- Stops a swinging robot arm softly by its tail, just past upright.
- Datum: the arm's axis. The tail is a bar 10 mm wide that hangs below the axis and swings sideways.
- A flat upright plate faces the tail 34 mm to the side of the axis. Its flat part runs from 22 to 55 mm below the axis and is 22.5 mm wide. The middle of the tail's width runs 7.5 mm in from the plate's side edge that is farther from the arm's motor.
- First touch: when the tail leans 11° toward the plate. Hard parts meet at 25°.
- Energy: up to 1 J in a fault; rarely met in normal work.
- Force on the tail: no more than about 250 N.
- Two a year, indoors.

To soak up 1 J in 14° of swing, I need a long, soft stroke. At 45 mm below the axis that swing brings the tail's side about 13 mm nearer the plate, so the block is about 20 mm thick and is pressed in there by a little over three fifths. Its lower edge is pressed in by 15.4 of 18.2 mm, over four fifths, which leaves the foam there all but solid.

Closed-cell EVA foam of 200 kg/m³ should bear 0.5 MPa at half and 0.7 at three fifths. The face is 15 × 20.4 mm, but the tail covers only 10 mm of its width. That strip has taken up only about 0.5 J when the tail leans 21° and the lower edge is pressed in by three fifths. The other 0.5 J is left for the last 4°, and 230 N makes 1.1 MPa on average. That is well past the last of these figures, and the foam beside the strip helps only a little, so a sample must be tested.

The face leans 11°, as the tail does at first touch, so the foam is first met over its full height and not at one edge. This makes the block 18.2 mm thick at the bottom and 22.1 at the top. A laser cuts this profile from 15 mm sheet, and the square back is glued flush with the plate's lower edge and with the side edge farther from the motor, which centres the block on the tail.

The part in build123d (millimetres):

```python
"""Tail buffer. Its back, X = 0, is glued to the tab, flush with the tab's bottom at Y = 0; its face leans as the tail does at the stop."""

from math import cos, radians, tan
from build123d import *

TUBE = 10
RIGHT_RANGE = (15, 100)
SERVO_OFFSET = 10
EAR_LENGTH = 54
CRADLE_THICK = 3
CRADLE_PAD = EAR_LENGTH
OVERRUN = 1
HIGH_STOP = RIGHT_RANGE[1] + OVERRUN
TAIL_BUFFER_WIDTH = 15
TAIL_BUFFER_LENGTH = 20
TAB_BOTTOM = 55
TAB_X = SERVO_OFFSET + CRADLE_PAD / 2 - CRADLE_THICK  # its inner face, from the axis

lean = radians(HIGH_STOP - 90)
low, high = (TAB_X - TUBE / 2 / cos(lean) - (TAB_BOTTOM - y) * tan(lean) for y in (0, TAIL_BUFFER_LENGTH))
with BuildPart() as buffer:
    with BuildSketch():
        Polygon((0, 0), (0, TAIL_BUFFER_LENGTH), (-high, TAIL_BUFFER_LENGTH), (-low, 0), align=None)
    extrude(amount=TAIL_BUFFER_WIDTH)

result = buffer.part
```
